A cabinet door of 1.5 mm sheet is stopped at 115° by a stay, and this part ties the stay's pivot to the door; four doors in each station are hinged on the left, so 160 are needed a year. The pivot is an M5 shoulder screw with 3 mm of thread, parallel to the hinge, 120 mm along the door from the hinge's axis and 30.5 inward from the sheet's inner face; the steel knuckle of the upper hinge ends 12 mm from that axis. When someone leans on the open door the stay pulls with 800 N, mostly toward the hinge and partly away from the sheet, and with the door shut a frame post stands 18.5 behind the sheet as far as 28 mm from the hinge's axis. The stay's other end turns on a boss of the frame, 14 across, whose middle is then 200 along the door from that axis and whose near side is 31.5 behind the sheet, level with the bracket.

Thin door sheet would buckle under 800 N at one spot, so the bracket is a long angle that spreads the pull. It starts at the hinge's knuckle, to which it is welded, and runs 438 along the door. The part of the pull that runs along the door, about 700 N at 30.5 from the sheet, tries to tip it with 21 N m; over that length this is only about 50 N at each end. The other part, about 415 N, pulls straight away from the sheet, 108 from the bracket's start. With both, the end at the knuckle holds about 265 N, which goes into the hinge, and the far end pulls on the sheet with about 150 N.

It is S235, 3 thick, which matches the screw's thread, laser cut, folded once and tapped. A leg of 25 lies on the sheet for welding. The other stands 30 inward, which clears the frame's boss by 1.5 with the door shut, and widens to 40.5 for 30 mm round the pivot, to put metal on all sides of the M5 hole.

Near the hinge this leg is cut down to 16, so it clears the post by 2.5 with the door shut. The cut runs to 45 from the hinge's axis, 17 beyond the post.

CAD program (build123d, mm):

```python
"""Left stay bracket. An angle from the upper knuckle along the leaf, which spreads the pull of the stay; its origin is on the stay's pivot.
On the door x points inward from the sheet, y away from the hinge and z down."""

from build123d import *

X, Y, Z, ORIGIN = Vector(1, 0, 0), Vector(0, 1, 0), Vector(0, 0, 1), Vector(0, 0, 0)
SHEET = 1.5
PLATE = 3
HINGE_INSET = 7
STAY_PIVOT = Vector(120, 25)
KNUCKLE_REACH, STAY_BRACKET_TO, STAY_FLANGE, STAY_NOTCH = 12, 450, 30, (45, 16)  # the notch clears the frame's post


def plane_at(origin, way=Z, x=None):
    """The plane at origin that faces that way; on an upright one, y is up."""
    if x is None:
        x = X if abs(way.Z) > 0.99 else Z.cross(way)
    return Plane(Vector(origin), x_dir=x, z_dir=way)


def at(origin, way=Z, x=None):
    return Location(plane_at(origin, way, x))


def block(x0, x1, y0, y1, z0, z1, mode=Mode.ADD):
    with Locations(((x0 + x1) / 2, (y0 + y1) / 2, (z0 + z1) / 2)):
        Box(abs(x1 - x0), abs(y1 - y0), abs(z1 - z0), mode=mode)


def boss(points, way, d, length, mode=Mode.ADD):
    with Locations(*(at(point, way) for point in points)):
        Cylinder(d / 2, length, align=(Align.CENTER, Align.CENTER, Align.MIN), mode=mode)


def drill(points, way, d, depth):
    boss(points, way, d, depth, Mode.SUBTRACT)


def outline(points, radii=(), plane=Plane.XY):
    """A polygon; radii lists (corner, radius) for the corners that are rounded."""
    with BuildSketch(plane) as sketch:
        with BuildLine():
            Polyline(*points, close=True)
        make_face()
        for corner, radius in radii:
            fillet(sketch.vertices().sort_by_distance(Vector(corner))[0], radius)
    return sketch.sketch


def parallel(points, t):
    """The line that runs t to the left of points."""
    points = [Vector(p) for p in points]
    left = [Z.cross((b - a).normalized()) for a, b in zip(points, points[1:])]
    return [p + (a + b) * (t / (1 + a.dot(b))) for p, a, b in zip(points, left[:1] + left, left + left[-1:])]


def folded(points, t, plane=Plane.XY, radius=None):
    """Section of a folded sheet: one face follows points, the metal lies to their left. The inner radius is t unless given."""
    radius = radius or t
    near, far, radii = [Vector(p) for p in points], parallel(points, t), []
    for a, b, c, other in zip(near, near[1:], near[2:], far[1:]):
        outer, inner = (b, other) if (b - a).cross(c - b).Z > 0 else (other, b)
        radii += [(outer, radius + t), (inner, radius)]
    return outline(near + far[::-1], radii, plane)


skin = SHEET - HINGE_INSET - STAY_PIVOT.Y
start, notch, end = (along - STAY_PIVOT.X for along in (KNUCKLE_REACH, STAY_NOTCH[0], STAY_BRACKET_TO))
with BuildPart() as bracket:
    extrude(folded([(10, 0), (skin, 0), (skin, -25)], PLATE, Plane.XZ.offset(-start)), end - start, dir=Y)
    for width, a, b in ((STAY_NOTCH[1], start, notch), (STAY_FLANGE, notch, -15), (STAY_FLANGE, 15, end)):
        block(skin + width, 10, a, b, -PLATE, PLATE, Mode.SUBTRACT)
    drill([ORIGIN], -Z, 5, PLATE)

result = bracket.part
```
